The foot of a small desk robot arm, which turns on a vertical axis. Datum: that axis, x ahead.

- Four M3 posts rise from it at (±24, ±24) mm; their heads, 2.4 mm high, sit underneath.
- A servo hangs between the posts, from x = −6.2 to 16.8 and y = ±6.1. Its bottom is 3.6 mm above the desk, and its lead leaves at the rear end.
- Stick-on feet are 8 mm across and 3 mm high. They must bear at least 40 mm ahead of the axis and 40 mm to each side.
- An Uno-size board mounts behind the arm, with 3.2 mm holes at (14.0, 2.5), (15.2, 50.8), (66.0, 7.6) and (66.0, 35.6) from its corner.
- The user may fix it to a bench with two 3 mm screws, and must do so before the arm carries 20 g further out than 170 mm from the axis (200 mm with the board and its shield in place).
- The arm tips it with 0.14 N m at full stretch, with 20 g held 227 mm out. Arm, foot and load weigh 230 g together.
- Room: 160 × 110 mm.
- 2,000 a year, indoors, cheap.

Footing sets the outline. A plate of 140 × 95 mm, with its front edge 43.5 mm ahead of the axis and 8 mm corners, lets the feet stand right at the edge and leaves room for the board behind.

It is laser cut from 3 mm acrylic: one flat outline, no tool to pay for. On 3 mm feet its underside is 3 mm up, so the post heads clear the desk by 0.6 mm.

The servo's bottom lies 2.4 mm below the plate's top face, so the plate needs a window. I cut a 58 mm square turned by 45°. Its flats then pass the post holes with 3.3 mm of wall; the same square unturned would swallow them.

The posts pass through 3.2 mm holes. The board's four holes stand behind the window, turned by 90°. Two holes at x = −45.5, y = ±40 take the bench screws, and seven spare 3.2 mm holes complete the plate.

On its feet alone the arm falls over at full stretch: to the side, 2.26 N on a lever of some 45 mm withstands only 0.10 N m of the 0.14 N m. There the bench screws must be in; the pull on a screw is only about 0.5 N.

CAD program (CadQuery, mm):

```python
"""Base plate."""

import cadquery as cq

SHEET = 3
CLEAR_D = 3.2  # an M3 screw passes through it
BASE_L, BASE_W, BASE_FRONT, BASE_R = 140, 95, 43.5, 8
DIAMOND, DIAMOND_R = 58, 3
POST_PITCH = 48
BOARD_HOLE_D = 3.2
UNO_HOLES = [(13.97, 2.54), (15.24, 50.8), (66.04, 7.62), (66.04, 35.56)]  # Arduino Uno R3, from its corner, components up
UNO_AT, UNO_TURN = (-38.7, -34), 90  # it lies face up, its sockets to the right
SPARE_HOLES = [(-92, -39), (-80, -34.5), (-92, 19.5), (-84.5, 32), (-56.5, 32), (-59.5, 26.5), (-44, 26)]
BENCH_HOLES = [(-45.5, 40), (-45.5, -40)]  # for the user's 3 mm screws; a ring foot under each takes the screw's pull, so that the plate isn't bent


def rounded_plate(length, width, radius):
    return cq.Workplane("XY").rect(length, width).extrude(SHEET).edges("|Z").fillet(radius)


diamond = rounded_plate(DIAMOND, DIAMOND, DIAMOND_R).rotate((0, 0, 0), (0, 0, 1), 45)
post_holes = cq.Workplane("XY").rarray(POST_PITCH, POST_PITCH, 2, 2).circle(CLEAR_D / 2).extrude(SHEET)
board_holes = cq.Workplane("XY").pushPoints(SPARE_HOLES + BENCH_HOLES).circle(BOARD_HOLE_D / 2).extrude(SHEET)
uno_holes = (
    cq.Workplane("XY")
    .pushPoints(UNO_HOLES)
    .circle(BOARD_HOLE_D / 2)
    .extrude(SHEET)
    .rotate((0, 0, 0), (0, 0, 1), UNO_TURN)
    .translate((*UNO_AT, 0))
)

plate = (
    rounded_plate(BASE_L, BASE_W, BASE_R)
    .translate((BASE_FRONT - BASE_L / 2, 0, 0))
    .cut(diamond)
    .cut(post_holes)
    .cut(board_holes)
    .cut(uno_holes)
)

result = plate
```
